All connections of our vacuum oven leave through one panel low on its back. Design that panel.

Datum: middle of the cabinet's lower rear edge; x as seen from the front, z up.

| Fitting | x | z |
|---|---|---|
| Pump nozzle, M14 | -205 | 58 |
| Cord gland, M16 | 10 | 45 |
| Fuse holder, M12 | 45 | 45 |
| Two limiters, M10 neck | -55, 10 | 110 |
| Their reset buttons, 6 mm | -38, 27 | 110 |
| Earth stud, M4, welded on inside | -85 | 85 |

The cabinet is 480 wide. Its side flanges reach in to x ±228 and take 4.2 mm tapping screws at x ±233, z 30 and 130. The rear cover begins at z 149. The nozzle already hangs on its hose when the panel goes on over it.

Allow a 40 N pull on the cord. Staff remove the panel for service. The room is at 15 to 30 °C, and the panel is wiped with alcohol. Make 2,000 a year.

The panel is held only at its two ends, 466 mm apart, while the cord pulls near the middle: 40 x 466 / 4 = 4.7 N m. In a flat 1 mm sheet, with gland and limiter holes one above the other, only 20 mm³ of section would resist. That means 230 MPa, above the 140 that DC01 is sure to hold.

So the upper edge turns 12 mm into the cabinet. This raises the section to about 44 mm³ and brings the stress down to some 106 MPa. The lip ends at x ±222, so it passes between the side flanges.

It is DC01 of 1 mm, laser-cut, folded and powder-coated. The sheet is 478 wide and 148.5 high, which leaves 0.5 mm under the rear cover.

Gland, fuse holder and limiters get 0.3 mm of play in their holes. The nozzle's hole is 14.5, a little freer, because the panel has to be threaded over it. Reset buttons pass through 6.5 and the fixing screws through 4.5.

The earth stud is a separate part, welded to the inner face before coating, and needs no hole. Its thread and flange are masked, so that the earth wire's lug meets bare metal; the fixing screws alone are no sure earth for a coated panel that carries mains.

The part in build123d (millimetres):

```python
"""Rear apron. Carries nozzle, fuse, cord and limiters. Origin: the middle of its lower edge."""

from build123d import *

SHEET = 1
CLEAR = {3: 3.4, 4: 4.5, 5: 5.5, 6: 6.6, 8: 9}  # clearance holes
WIDTH = 480
FOOT_H = 30
SIDE = WIDTH / 2
EDGE_R = 3
FLANGE = 15
SILL = 12
FRAME_W = WIDTH - 2 * SHEET
REAR_SCREW_X = SIDE - 7
APRON_SCREWS = [(x, z) for x in (-REAR_SCREW_X, REAR_SCREW_X) for z in (60, 160)]
FASCIA_H = 149
VALVE = (-162, 88)
BODY_LEFT = 29
ELBOW_RISE = 14
PUMP_X = VALVE[0] - BODY_LEFT - ELBOW_RISE
GLAND = (10, 75)
FUSE = (45, 75)
LIMITERS = [(x, 140) for x in (-55, 10)]
RESET_X = 17
CUT = Mode.SUBTRACT


def outline(*corners):
    """A face through corners (u, v) or (u, v, radius)."""
    with BuildSketch() as sketch:
        Polygon(*[c[:2] for c in corners], align=None)
        for u, v, radius in (c for c in corners if len(c) == 3):
            fillet(sketch.vertices().sort_by_distance((u, v, 0))[0], radius)
    return sketch.sketch


def folded(t, *points):
    """Section of bent sheet. The points follow one face, with the metal on their left; a third number is the inner radius, else t."""
    ways = [Vector(b[0] - a[0], b[1] - a[1]).normalized() for a, b in zip(points, points[1:])]
    near, far = [], []
    for point, a, b in zip(points, ways[:1] + ways, ways + ways[-1:]):
        across = Vector(-a.Y - b.Y, a.X + b.X) * (t / (1 + a.dot(b)))
        r, hand = point[2] if len(point) == 3 else t, a.cross(b).Z
        radii = ((), ()) if abs(hand) < 1e-9 else ((r + t,), (r,)) if hand > 0 else ((r,), (r + t,))
        near.append((point[0], point[1], *radii[0]))
        far.append((point[0] + across.X, point[1] + across.Y, *radii[1]))
    return outline(*near, *reversed(far))


def rounds(d, places=((0, 0),)):
    with BuildSketch() as sketch:
        with Locations(*places):
            Circle(d / 2)
    return sketch.sketch


def oblongs(w, h, r=0, places=((0, 0),)):
    with BuildSketch() as sketch:
        with Locations(*places):
            RectangleRounded(w, h, r) if r else Rectangle(w, h)
    return sketch.sketch


def extrude_x(sketch, x0, x1, mode=Mode.ADD):
    """The sketch lies in y, z."""
    extrude(Plane.YZ.offset(x0) * sketch, x1 - x0, dir=(1, 0, 0), mode=mode)


def extrude_y(sketch, y0, y1, mode=Mode.ADD):
    """The sketch lies in x, z."""
    extrude(Plane.XZ.offset(-y0) * sketch, y1 - y0, dir=(0, 1, 0), mode=mode)


high, lip = FASCIA_H - 0.5, SIDE - FLANGE - 3
with BuildPart() as part:
    extrude_y(oblongs(FRAME_W, high, EDGE_R, [(0, high / 2)]), 0, SHEET)
    extrude_y(oblongs(2 * (lip + SHEET), 4 * SHEET, places=[(0, high)]), 0, SHEET, CUT)
    extrude_x(folded(SHEET, (SHEET, high - SILL), (SHEET, high), (SHEET - SILL, high)), -lip, lip)
    for d, places in ((CLEAR[4], APRON_SCREWS), (14.5, [(PUMP_X, VALVE[1])]), (16.3, [GLAND]), (12.3, [FUSE]), (10.3, LIMITERS), (6.5, [(x + RESET_X, z) for x, z in LIMITERS])):
        extrude_y(rounds(d, [(x, z - FOOT_H) for x, z in places]), 0, SHEET, CUT)

result = part.part
```
